We need the sprocket that drives two metering pumps from one gearmotor. The motor gives 13 N·m at 170 rpm. The pumps have 20-tooth sprockets and should turn at about 210 rpm.

The chain is ANSI No. 35, with 9.525 mm pitch and 5.08 mm rollers, and wraps this sprocket by 123 degrees. Depths count from the mounting plate's face. The chain's middle runs at 16 mm. The 16 mm motor shaft ends at 34 mm, and a guard stands at 40 mm. The shaft's 5 × 5 × 16 mm key is centred at 24 mm and sunk 3 mm into the shaft. Bolt heads rise 8 mm from the plate. Two idlers come within 45 mm of the shaft's centre.

The sprocket must stay in line with the chain, yet come off for service. 200 are needed each year.

The speed gives the tooth count: 170 × 25/20 = 212 rpm. With 25 teeth the tip diameter is 81.1 mm, so the radius of 40.6 mm clears the idlers. The wrap of 123 degrees keeps eight teeth in the chain.

At a pitch radius of 38 mm the motor's 13 N·m pulls the chain with 342 N. C45 suits teeth and keyway. The piece is turned, its teeth are milled, the keyway is broached and the whole is blackened.

The toothed disc is 4.3 mm thick and narrows by 0.8 mm on each side toward the tips, so that the teeth find the links. The hub, 44 mm across, stands on the side away from the plate and makes the sprocket 20 mm long. It covers the whole key and ends level with the shaft, 6 mm short of the guard.

An M6 set screw, a quarter turn from the keyway, holds the sprocket in the chain's plane. The wall there is 14 mm thick, so a 10 mm screw lies fully below the surface.

CAD program (CadQuery, mm):

```python
"""Motor sprocket. z = 0 is the toothed disc's face toward the plate, 13.85 mm from the plate; z points away from the plate."""

from math import cos, pi, radians, sin, tan
import cadquery as cq

OUTPUT_D = 16
CHAIN_PITCH = 9.525
ROLLER_D = 5.08
TOOTH_W = 4.3
SEAT_R = 2.65
FLANK_ANGLE = 28
TAPER_H, TAPER_W = 2.5, 0.8  # the teeth narrow toward their tips, to find the links
SPROCKET_L = 20
SET_SCREW_Z = 12
MOTOR_SPROCKET = dict(teeth=25, hub=44, bore=OUTPUT_D, key=5)
KEYWAY = {4: (2.5, 1.8), 5: (3, 2.3)}  # DIN 6885 depths in shaft and hub


def pitch_radius(teeth):
    return CHAIN_PITCH / 2 / sin(pi / teeth)


def tip_diameter(teeth):
    return round(CHAIN_PITCH * (0.6 + 1 / tan(pi / teeth)), 1)


def toothed_disc(teeth):
    """A roller's seat lies on +x; straight flanks run out from it."""
    way = cq.Vector(cos(radians(FLANK_ANGLE)), sin(radians(FLANK_ANGLE)))
    foot = cq.Vector(-way.y, way.x) * SEAT_R
    head, tip = foot + way * ROLLER_D, tip_diameter(teeth) / 2
    disc = (
        cq.Workplane("XZ")
        .polyline([(0, 0), (tip - TAPER_H, 0), (tip, TAPER_W), (tip, TOOTH_W - TAPER_W), (tip - TAPER_H, TOOTH_W), (0, TOOTH_W)])
        .close()
        .revolve(360, (0, 0, 0), (0, 1, 0))
    )
    gap = (
        cq.Workplane("XY")
        .moveTo(foot.x, -foot.y)
        .lineTo(head.x, -head.y)
        .lineTo(head.x, head.y)
        .lineTo(foot.x, foot.y)
        .threePointArc((-SEAT_R, 0), (foot.x, -foot.y))
        .close()
        .extrude(TOOTH_W)
        .val()
    )
    gaps = (
        cq.Workplane("XY")
        .polarArray(pitch_radius(teeth), 0, 360, teeth)
        .eachpoint(lambda loc: gap.moved(loc))
    )
    return disc.cut(gaps)


def sprocket(teeth, hub, bore, key):
    body = cq.Workplane("XY").circle(hub / 2).extrude(SPROCKET_L).faces(">Z").edges().chamfer(1)
    shaft = cq.Workplane("XY").circle(bore / 2).extrude(SPROCKET_L)
    keyway = cq.Workplane("XY").box(
        bore / 2 + KEYWAY[key][1], key, SPROCKET_L, centered=(False, True, False)
    )
    set_screw = cq.Workplane("XZ", origin=(0, 0, SET_SCREW_Z)).circle(6 / 2).extrude(-hub / 2)
    return toothed_disc(teeth).union(body).cut(shaft).cut(keyway).cut(set_screw)


result = sprocket(**MOTOR_SPROCKET)
```
